- Holds four copper connection rings behind a motor's winding and insulates them from it.
- Datum: top of the winding insulator's rim, and the shaft axis; heights run away from the winding.
- The rim is 125.5 mm outside and 122.7 mm inside.
- Rings: 40 to 45 mm radius, 1 mm thick. Between them lie three films 0.5 mm thick, 37.25 mm inside radius and 50 mm outside, which must be centred.
- Coil ends and ring tabs meet at 54 to 57 mm radius, 5.5 mm to each side of twelve lines spaced 30°, the first 15° from horizontal. They are brazed there and must stand clear of plastic.
- A bearing hub up to 63.4 mm across enters the middle, with two 1.2 mm leads beside it.
- Surrounding bore 134 mm; the hub reaches down to 2 mm height, all other castings begin at 11 mm.
- Up to 460 V between rings.
- Up to 150 °C, resin impregnated.
- 3,000 a year.

Brazing heat decides the layout: plastic may support the rings but must stay away from the joints. The floor, 1.5 mm thick, therefore ends at 50 mm radius and hangs from the outer edge on twelve spokes, 4 mm wide. These stand midway between the brazing places, leaving an open window round each pair.

A skirt reaches 2.5 mm down outside the insulator's rim with about 0.15 mm of play, so the part centres itself and only needs glue to stay. At the inner edge a collar rises 6 mm above the floor. Four rings and three films stack to 5.5 mm, and the collar, which tapers upward, centres the films with 0.18 to 0.25 mm of play. Its 35.6 mm inside radius leaves about 4 mm round the bearing hub for the two leads.

PPS-GF40 bears 150 °C and the resin bath. It is injection moulded, parted under the floor, with slight draft on skirt and collar.

The model, in build123d:

```python
"""Ring carrier. Caps the rear insulator's rim. Its floor hangs on spokes, so that the risers stand free in its windows; its collar centres the separators."""

from build123d import *

TEETH = 12
INSULATOR_WALL = 1.5
RIM_INNER = 61.1
RING_INNER = 40
RING_OUTER = 45
SEPARATOR, CREEPAGE = 0.5, 5.5  # over the film from ring to ring; 500 V asks 5
SEPARATOR_INNER, SEPARATOR_OUTER = RING_INNER - CREEPAGE / 2, RING_OUTER + CREEPAGE - SEPARATOR
CARRIER_INNER, CARRIER_COLLAR, CARRIER_SPOKE, CARRIER_SKIRT = SEPARATOR_INNER - INSULATOR_WALL - 0.15, 6, 4, 2.2


def outline(corners, plane=Plane.XY):
    """A closed outline through corners (x, y) or (x, y, radius)."""
    with BuildSketch() as sketch:
        with BuildLine():
            Polyline(*[corner[:2] for corner in corners], close=True)
        make_face()
        for x, y, *radius in corners:
            if radius:
                fillet(sketch.vertices().sort_by_distance((x, y, 0))[0], radius[0])
    return plane * sketch.sketch


def half_section(corners):
    """The section of a round body through corners (radius, z)."""
    return outline(corners, Plane.XZ)


wall, rim = INSULATOR_WALL, RIM_INNER + INSULATOR_WALL + 0.3
outer = rim + CARRIER_SKIRT
with BuildPart() as windows:
    with BuildSketch() as openings:
        Circle(RIM_INNER)
        Circle(SEPARATOR_OUTER, mode=Mode.SUBTRACT)
        with PolarLocations((SEPARATOR_OUTER + RIM_INNER) / 2, TEETH):
            Rectangle(RIM_INNER - SEPARATOR_OUTER + 2, CARRIER_SPOKE, mode=Mode.SUBTRACT)
        fillet(openings.vertices(), 1.5)
    extrude(amount=wall)
with BuildPart() as carrier:
    revolve(half_section([(CARRIER_INNER, 0), (rim, 0), (rim + 0.1, -2.5), (outer - 0.1, -2.5), (outer, 0), (outer - 0.1, wall), (CARRIER_INNER + wall, wall),
                          (CARRIER_INNER + wall - 0.15, wall + CARRIER_COLLAR), (CARRIER_INNER + 0.2, wall + CARRIER_COLLAR)]), Axis.Z)
    add(windows.part, mode=Mode.SUBTRACT)

result = carrier.part
```
